Close the front of a combat robot's frame against chips and debris. The heavy saw bracket stands directly ahead and takes the blows, so this piece is not armour, and the robot has no weight to spare.

Heights are from the wheel axle, widths from the robot's middle. The frame's front is flat and 410 mm wide. Eight M6 bolts hold the bracket to the front posts, 195 mm to either side at heights of 175, 235, 295 and 332; the panel lies between bracket and posts. Two steel ties pass under the frame with their tops at 130. The deck's underside is at 413.

Above the deck, two 25 mm rails run forward, 140 mm to either side, with their undersides at 433.5. Outboard of them the front should be closed to about the level of the rails' undersides. One panel a year.

Since the bracket takes the blows, this can be the thinnest sheet that still handles well: 1 mm 5052, laser-cut flat and painted. At 2 mm it would weigh twice as much and stop more only toward the two upper corners, where the bracket no longer covers it. Its flanges, more than 150 mm from the middle, end at 345; between them the bracket narrows from about 350 up, and level with the top edge at 413 it covers only about 100 mm to either side. A hard blow there can go through the 1 mm sheet.

It needs no fixings of its own. Eight 6.6 mm holes let the bracket's bolts pass, and the bracket's flanges clamp it flat against the posts.

The lower edge is at 132, which clears the ties by 2 mm. The middle of the top edge stops at 413, level with the underside of the deck. At each side an ear 40 mm wide rises to 434. The ears' inner edges are 165 mm from the middle and the rails reach only to 152.5, so there is 12.5 mm between them. Corners have a 4 mm radius, so they don't stab. The edges of such thin sheet still cut hands as they come from the laser, so all of them, and the holes, are deburred before painting.

The model, in CadQuery:

```python
"""Front panel, drawn lying flat: x across from the robot's middle, y up from the wheel axle, z forward from the posts."""

import cadquery as cq

M6_CLEAR = 6.6
SKIN = 2
TUBE = 20
FRAME_W = 410
FRAME_LOW = 130
FRAME_TOP = 410
SIDE_Y = (FRAME_W - TUBE) / 2
RIVET_HEAD = 1
PANEL_TOP = FRAME_TOP + RIVET_HEAD + SKIN
EAR_TOP, EAR_W = 434, 40  # the front panel rises beside the top rails
FRONT_T = 1  # the saw bracket is its armour
BRACKET_BOLTS_Z = (175, 235, 295, 332)
SIDES = (-1, 1)


half, low = FRAME_W / 2, FRAME_LOW + 2  # clears the two steel ties
panel = (
    cq.Workplane("XY")
    .polyline([(-half, low), (half, low), (half, EAR_TOP), (half - EAR_W, EAR_TOP), (half - EAR_W, PANEL_TOP),
               (EAR_W - half, PANEL_TOP), (EAR_W - half, EAR_TOP), (-half, EAR_TOP)])
    .close()
    .extrude(FRONT_T)
    .edges("|Z")
    .fillet(4)
    .faces(">Z")
    .workplane(origin=(0, 0, 0))
    .pushPoints([(s * SIDE_Y, z) for s in SIDES for z in BRACKET_BOLTS_Z])
    .hole(M6_CLEAR)
)

result = panel
```
